This button switches a small quadcopter on through the side wall of its body. Distances run outward from the tip of the switch's plunger at rest, on the button's axis.

- Switch: 1.6 N, travel 0.25 mm. Its own spring returns the button.
- Guide: a fork 1.3 mm thick, centred at 3.0 mm, with a slot 2.2 mm wide that is open upward.
- Side wall: inner face at 6.7 mm on the axis and 6.55 mm at 4 mm toward the tail; outer face at 7.8 mm.
- Window in the wall: 6.2 mm long and 3.1 mm high. It is open below until the body is closed, so the button is laid in from above and the wall comes down over it.
- The button must not fall out, nor hold the switch pressed.
- 100,000 a year.

Nothing fastens this button. It has to be trapped between the wall and the switch and still move freely, so it is one small ABS moulding with three steps.

- **Cap:** 6.0 × 2.8 mm, which leaves 0.1 to 0.2 mm all round in the window. It ends at 8.5 mm, 0.6 mm proud of the wall. Pressed by 0.25 mm, it still stands out.
- **Flange:** 8.4 × 4.6 mm and about 1 mm thick, behind the wall. It is over 1 mm wider than the window at each end, so it cannot come out. Its outer face is at 6.2 mm, which leaves 0.3 mm at the tightest corner, and the wall never presses the switch.
- **Stem:** 2 × 2 mm, running through the fork's slot to the plunger. The slot keeps the button from tipping when a finger presses one end.

The stem tapers slightly toward the switch so that it leaves the mould. The gate is on the flange, hidden inside the body.

The model, in CadQuery:

```python
"""Power button. Outward is -X, the tail lies toward +Y, and +Z is up.
The tip of the switch's plunger at rest is at x = -16.43, on the button's axis y = z = 0."""

import cadquery as cq

RIB_DRAFT = 0.6  # degrees on each side of the stem
POWER_FLANGE = -21.6
SIDE_REACH = 0.83
POWER_SWITCH_X = -15.6  # face of the switch on the main board

cap = (
    cq.Workplane("YZ")
    .workplane(offset=POWER_FLANGE - 1)
    .rect(6, 2.8)
    .extrude(-2.3)
    .edges("|X")
    .fillet(0.6)
)

flange = (
    cq.Workplane("YZ")
    .workplane(offset=POWER_FLANGE - 1.05)
    .rect(8.4, 4.6)
    .extrude(1.05)
    .edges("|X")
    .fillet(0.6)
)

stem = (
    cq.Workplane("YZ")
    .workplane(offset=POWER_FLANGE)
    .rect(2, 2)
    .extrude(POWER_SWITCH_X - SIDE_REACH - POWER_FLANGE, taper=RIB_DRAFT)
)

button = cap.union(flange).union(stem)

result = button
```
